In the rover's differential, two mitre gears face each other on a common shaft. Design that shaft, for one rover a year.

Measure along the shaft from the centre of the gear set. Both gears have 15 mm bores and sit from 14 to 30 mm out, one on each side. The rear gear must turn the shaft, through a 4 mm cross pin at +25. The front gear idles on it. Polymer bushes of 15 mm bore lie from 30 to 35 mm out on both sides, in a case whose outer faces are at ±37. A potentiometer with an 8 mm bore sits on the rear face, from +37 to +41.5, and reads the shaft. The shaft goes in from the rear once the gears are in place.

The teeth push the two gears in opposite directions across the shaft, with 970 N each at 15.5 mm from the centre. Motion is a slow swing of ±25°.

The shaft has to slide through both gears and both bushes from one side, so it keeps one diameter, 15 mm, from face to face. Only the rear end steps down to 8 mm for the potentiometer.

The opposed tooth forces load each bush with about 460 N and bend the shaft with 7.9 N·m. A 10 mm bore from the front leaves a section modulus of 266 mm³, so the stress is 30 MPa. That is low for 7075-T6, and the bore saves weight. It stops 14 mm past the centre, which leaves the metal solid where the cross pin goes through.

The piece is turned against the tailstock, reamed for the pin, and hard anodised. The hard coat gives the bushes and the idling gear a surface that resists wear. Lead-ins of 0.4 mm help the ends into their bores.

The part in build123d (millimetres):

```python
"""Spider shaft. Borne in both walls of the case: one spider is pinned to it, the other idles on it."""

from collections import namedtuple
from build123d import *

X = Vector(1, 0, 0)
Y = Vector(0, 1, 0)
LEAD = 0.4  # lead-in of seats and shaft ends


class Bearing(namedtuple("Bearing", "name bore od width grip")):
    """grip: the light interference of its seats."""

    @property
    def journal(self):
        return round(self.bore + self.grip, 3)

    @property
    def seat(self):
        return round(self.od - self.grip, 3)


class Bush(namedtuple("Bush", "bore od length flange play")):
    """A polymer bush to ISO 3547: its flange is as thick as its wall, and counts in its length."""

    @property
    def lip(self):
        return (self.od - self.bore) / 2 if self.flange else 0


ROCKER_BEARING = Bearing("Rocker bearing", 15, 24, 5, 0.006)  # 6802
PIVOT_BUSH = Bush(8, 10, 4, 15, 0.05)
PIVOT_D = PIVOT_BUSH.bore
POT_H = 4.5
AXLE_D, AXLE_BORE, AXLE_PIN = ROCKER_BEARING.bore, 10, 4
MITRE_NOSE = 14
MITRE_PIN_Z = 25
DIFF_OUT = 37


def outline(corners, plane=Plane.XY):
    """A sketch through corners (x, y) or (x, y, size): a positive size rounds the corner, a negative one bevels it."""
    with BuildSketch(plane) as sketch:
        with BuildLine():
            Polyline([corner[:2] for corner in corners], close=True)
        make_face()
        for x, y, size in (corner for corner in corners if len(corner) == 3):
            vertex = sketch.vertices().sort_by_distance((x, y, 0))[0]
            if size > 0:
                fillet(vertex, size)
            else:
                chamfer(vertex, -size)
    return sketch.sketch


def turning(*corners):
    """The half section of a round piece, from corners (diameter, z) or (diameter, z, size)."""
    return outline([(d / 2, *rest) for d, *rest in corners], Plane.XZ)


def cross_hole(z, d, way=X):
    with Locations(Plane(origin=(0, 0, z), z_dir=way)):
        Hole(d / 2)


shoulder, end = DIFF_OUT - 0.2, DIFF_OUT + POT_H + 0.5
with BuildPart() as shaft:
    revolve(turning((0, MITRE_NOSE), (AXLE_BORE, MITRE_NOSE), (AXLE_BORE, -DIFF_OUT), (AXLE_D, -DIFF_OUT, -LEAD), (AXLE_D, shoulder),
                    (PIVOT_D, shoulder), (PIVOT_D, end, -LEAD), (0, end)), Axis.Z)
    cross_hole(MITRE_PIN_Z, AXLE_PIN, Y)

result = shaft.part
```
